Joins a landing leg to the underside of a spraying drone's frame, at the front left and rear right corners.

- Datum: where the leg's axis meets the flat underside; x toward the machine's near end, y outboard.
- The leg is a 22 mm aluminium tube, leaning 10° toward x and 14° toward y as it goes down. It ends 4 mm below the datum, along its axis.
- A 4.2 mm cross hole in the leg, 30 mm down the axis, runs square to both the leg and x.
- M4 threads in the frame at (−8, 33), (−8, −32) and (16, −32).
- A screw head, 7.6 mm wide and 2.2 mm high, stands out at (16, 33).
- Load: 350 N upward at a foot 108 mm outboard, when two diagonal feet carry the machine.
- The leg must not rattle. Spray, sun and mud.
- 6,000 a year.

The foot's load bends the joint with 350 × 0.108 = 38 N m. Over the 46 mm of tube held, that is at least 0.8 kN at each end of the bore. Glass-filled nylon carries this in one moulding, with the mould opening along the slanting leg.

A solid ring grips the lowest 11 mm. Above it, eight ribs bear on the tube inside a skin of about 3 mm, which avoids thick sections that would sink. The bore needs draft to leave the mould, so it is moulded 21 mm wide at the mouth and then reamed parallel to 22.06 mm. A slit with a clamp fin and an M3 screw pulls it tight near the mouth, and an M4 bolt through the leg carries the pull. The leg ends short of the frame, so the bolt also takes the foot's push, 350 × cos 17° = 335 N.

A bore that keeps its draft lets the leg rock: 0.5° widens it from 22.06 mm at the mouth to 22.9 mm at the leg's upper end, where the ribs stand 0.4 mm clear all round and the M3 screw cannot close them; the leg tilts half a degree before they bear. Reamed, the bore leaves them 0.03 mm clear, so a landing tilts the leg by only 0.03 / 46 rad = 0.04°. Otherwise the M3 screw, which closes the ring, and the M4 bolt, which draws the ribs beside it onto the tube, hold the leg still. As moulded, the bore is 21 + 2 × 50 × tan 0.5° = 21.9 mm wide at the frame, so the reamer cuts all the way up.

The flange is 4.5 mm thick, rising to 7.5 mm at three screws. Their 6 mm holes take steel sleeves, since nylon creeps under a screw's clamp. An 8 mm hole clears the fourth screw's head. These four holes stand 17° off the mould's opening, so they are drilled afterwards, as are the cross holes.

CAD program (CadQuery, mm):

```python
"""Leg socket B."""

from math import cos, radians, sin, tan
import cadquery as cq


def cosd(angle):
    return cos(radians(angle))


def sind(angle):
    return sin(radians(angle))


def tand(angle):
    return tan(radians(angle))


DRAFT = 1
M3_CLEAR = 3.4
BEAM_Y = 155
CROSS_X = 254
BOSS_SCREWS = [(-12, -8), (12, -8), (-12, 57), (12, 57)]  # from the corner
LEG_SCREWS = BOSS_SCREWS[:1] + BOSS_SCREWS[2:]  # these also hold a leg socket; the fourth, which the leg hides from a driver, goes in before it
SKID_D = 22
LEG_RAKE = 10
LEG_SPLAY = 14
LEG_TOP = (250, -130)
SOCKET_L, SOCKET_TIP_D, SOCKET_CONE, SOCKET_FLANGE, SOCKET_PAD, SOCKET_HALF, SOCKET_BOLT, SOCKET_PINCH = 50, 29, 9, 4.5, 7.5, 40, 30, (-19.5, 41)
LIMITER_D = 6
LIMITER_FLANGE = (9, 1)
LEG = cq.Vector(tand(LEG_RAKE), -tand(LEG_SPLAY), -1)
SOCKET_PLANE = cq.Plane((0, 0, 0), cq.Vector(0, -cosd(LEG_SPLAY), sind(LEG_SPLAY)).cross(LEG), -LEG)
SOCKET_SIDE = cq.Plane((0, 0, 0), SOCKET_PLANE.xDir, -SOCKET_PLANE.yDir)  # its y runs up the leg


def outline(points, r=0, inset=0):
    """The sketch of a convex polygon with corners rounded by r, set in all round by inset."""
    corners, rows = [cq.Vector(x, y, 0) for x, y in points], []
    for before, at, after in zip(corners[-1:] + corners, corners, corners[1:] + corners[:1]):
        a, b = (before - at).normalized(), (after - at).normalized()
        corner = at + (a + b) * (inset / a.cross(b).Length)
        rows.append((corner.x, corner.y))
    sketch = cq.Sketch().polygon([*rows, rows[0]])
    return sketch.vertices().fillet(r - inset) if r else sketch


def rect(x0, x1, y0, y1):
    return [(x0, y0), (x1, y0), (x1, y1), (x0, y1)]


def prism(points, z0, z1, draft, r=0):
    """An outline carried along the leg from z0 to z1, narrowing by the draft."""
    base = outline(points, r).moved(cq.Location((0, 0, z0)))
    end = outline(points, r, abs(z1 - z0) * tand(draft)).moved(cq.Location((0, 0, z1)))
    return cq.Workplane(SOCKET_PLANE).placeSketch(base, end).loft(ruled=True)


SOCKET_FLAT = 16  # the cross bolt's head and nut bear this far from the leg's axis
*SOCKET_SCREWS, SOCKET_PEG = [(CROSS_X + x - LEG_TOP[0], y - BEAM_Y - LEG_TOP[1]) for x, y in LEG_SCREWS + BOSS_SCREWS[1:2]]  # the fourth screw's head stands in a hole of the flange

# The mould opens along the leg.
tip = SOCKET_TIP_D / 2


def wide(z):
    return tip + (SOCKET_L + z) * tand(SOCKET_CONE)


corners = [SOCKET_PLANE.toLocalCoords(cq.Vector(x, y, 0)) for x, y in rect(-22, 24, 1 - SOCKET_HALF, SOCKET_HALF)]
flange = prism([(p.x, p.y) for p in corners], 20, -25, DRAFT, 7).intersect(
    cq.Workplane("XY", origin=(0, 0, -SOCKET_FLANGE)).box(200, 200, 100, centered=(True, True, False))
)
pad_r, pad_h = (LIMITER_FLANGE[0] + 1) / 2, SOCKET_PAD + 0.5 - SOCKET_FLANGE
for x, y in SOCKET_SCREWS:
    flange = flange.union(cq.Workplane(obj=cq.Solid.makeCone(pad_r, pad_r + pad_h * tand(19), pad_h, cq.Vector(x, y, -SOCKET_PAD))))

coring = (
    cq.Workplane(SOCKET_SIDE)
    .polyline([(0, 12), (wide(12) - 3.2, 12), (wide(-39) - 3.2, -39), (0, -39)])
    .close()
    .revolve(360, (0, 0, 0), (0, 1, 0))
    .intersect(prism(rect(-40, 40, -13.3, 13.3), 12, -40, 0.6))
)
for angle, half in ((0, 1.5), (50, 1.5), (90, 3.5), (135, 1.5), (180, 4.2), (225, 1.5), (270, 3.5), (310, 1.5)):  # ribs that bear on the leg
    rib = prism(rect(5, 40, -half, half), -40, 13, 0.6)
    coring = coring.cut(rib.rotate(cq.Vector(0, 0, 0), SOCKET_PLANE.zDir, angle))

flat = SOCKET_FLAT + (12 + SOCKET_BOLT - 4) * tand(0.6)
part = (
    cq.Workplane(SOCKET_SIDE)
    .polyline([(0, -SOCKET_L), (tip, -SOCKET_L), (wide(12), 12), (0, 12)])
    .close()
    .revolve(360, (0, 0, 0), (0, 1, 0))
    .faces("<Z")
    .edges()
    .fillet(1)
    .intersect(prism(rect(-40, 40, -flat, flat), 12, -SOCKET_L, 0.6))
    .union(prism(rect(-24.5, -5, -5.5, 5.5), 12, -SOCKET_L, 0.6, 1.5))  # clamp fin
    .union(flange)
    .cut(cq.Workplane("XY").box(200, 200, 100, centered=(True, True, False)))
    .cut(coring)
    .cut(prism(rect(-30, -5, -1.5, 1.5), -SOCKET_L, -1, 0.6))  # slit
)

screw_holes = cq.Workplane("XY", origin=(0, 0, 0.5)).pushPoints(SOCKET_SCREWS).circle(LIMITER_D / 2).extrude(-SOCKET_PAD - 3.5)
peg_hole = cq.Workplane("XY", origin=(0, 0, 0.5)).pushPoints([SOCKET_PEG]).circle(8 / 2).extrude(-SOCKET_FLANGE - 3.5)
bolt_hole = cq.Workplane(SOCKET_SIDE).moveTo(0, -SOCKET_BOLT).circle(4.2 / 2).extrude(SOCKET_FLAT + 3, both=True)
pinch_hole = cq.Workplane(SOCKET_SIDE).moveTo(SOCKET_PINCH[0], -SOCKET_PINCH[1]).circle(M3_CLEAR / 2).extrude(8, both=True)
leg_bore = cq.Workplane(SOCKET_PLANE).circle((SKID_D + 0.06) / 2).extrude(SOCKET_L + 12, both=True)  # takes the leg

part = part.cut(leg_bore).cut(screw_holes).cut(peg_hole).cut(bolt_hole).cut(pinch_hole)

result = part.mirror("XZ")
```
